- First gear on the small DC motors that drive a robot cleaner's wheels and side brushes.
- Shaft: 2 mm, knurled, ending 6.5 mm above the motor's mounting face.
- Meshes with a moulded wheel: module 0.6, 48 teeth, 20°, profile shift -0.3, at 18.3 mm centres. Its teeth lie 2.5 to 5.5 mm above the motor's face.
- A fixed wall lies 2 mm above that face; nothing may rub on it.
- Torque: up to 12 mN m in a jam. Speed: up to 12,000 rpm running free on a full battery.
- Greased, closed gearbox, quiet enough for a living room.
- 200,000 a year.

Centres of 18.3 mm in module 0.6 make 61 teeth in all, which leaves 13 for the pinion. At 20° so few teeth are undercut unless the profile is shifted by at least (17 - 13) / 17 = 0.24. A shift of +0.3 clears that, and it balances the wheel's -0.3, so the centres stay standard.

The gear is 4 mm long. Set 0.3 mm off the wall, it overlaps the wheel's 3 mm face at both ends.

Moulded acetal runs quietly and needs no cutting at this volume. The bore is 1.94 mm, a press fit on the shaft. That stretches the plastic by 3%, which will relax in time, so the knurl has to carry the torque. A jam puts only 12 / 3.9 = 3 N on the teeth. The bore has a lead-in at one end, and a pin gate on the other face keeps clear of the teeth.

The part in FreeCAD (millimetres):

```python
"""Motor pinion. z = 0 is the end with the lead-in; it faces the motor, 2.3 mm above the motor's mounting face."""

import math

import FreeCAD as App
import Part
from FreeCAD import Vector


def polar(radius, angle):
    return Vector(radius * math.cos(math.radians(angle)), radius * math.sin(math.radians(angle)), 0)


MODULE, PRESSURE_ANGLE, BACKLASH, SHIFT = 0.6, 20, 0.12, 0.3
PINION_TEETH = 13
PINION_L = 4
MOTOR_SHAFT = 2


def lead_in(body, points, d, z, way, size=0.4):
    """Chamfers the mouths of holes that start at z and run up (way 1) or down (-1)."""
    for x, y in points:
        body = body.cut(Part.makeCone(d / 2 + size, d / 2 - 0.1, size + 0.1, Vector(x, y, z), Vector(0, 0, way)))
    return body


def gear_outline(teeth, shift=0):
    """Involute teeth, one of them centred on +x."""
    pitch, alpha = MODULE * teeth / 2, math.radians(PRESSURE_ANGLE)
    base, tip, root = pitch * math.cos(alpha), pitch + MODULE * (1 + shift), pitch - MODULE * (1.25 - shift)
    involute = lambda r: math.tan(math.acos(min(base / r, 1))) - math.acos(min(base / r, 1))
    thick = MODULE * (math.pi / 2 + 2 * shift * math.tan(alpha)) - BACKLASH / 2
    half = lambda r: math.degrees(thick / (2 * pitch) + involute(pitch) - involute(r))
    radii, step, edges = (root, (max(root, base) + tip) / 2, tip), 360 / teeth, []
    for k in range(teeth):
        up, down = ([polar(r, k * step + way * half(r)) for r in radii] for way in (-1, 1))
        edges += [
            Part.Arc(*up).toShape(),
            Part.makeLine(up[2], down[2]),
            Part.Arc(*down[::-1]).toShape(),
            Part.makeLine(down[0], polar(root, (k + 1) * step - half(root))),
        ]
    return Part.Face(Part.Wire(edges))


def pinion(shaft):
    gear = gear_outline(PINION_TEETH, SHIFT).extrude(Vector(0, 0, PINION_L))
    gear = gear.cut(Part.makeCylinder((shaft - 0.06) / 2, PINION_L))
    return lead_in(gear, [(0, 0)], shaft - 0.06, 0, 1, 0.3)


result = pinion(MOTOR_SHAFT)
Part.show(result)
```
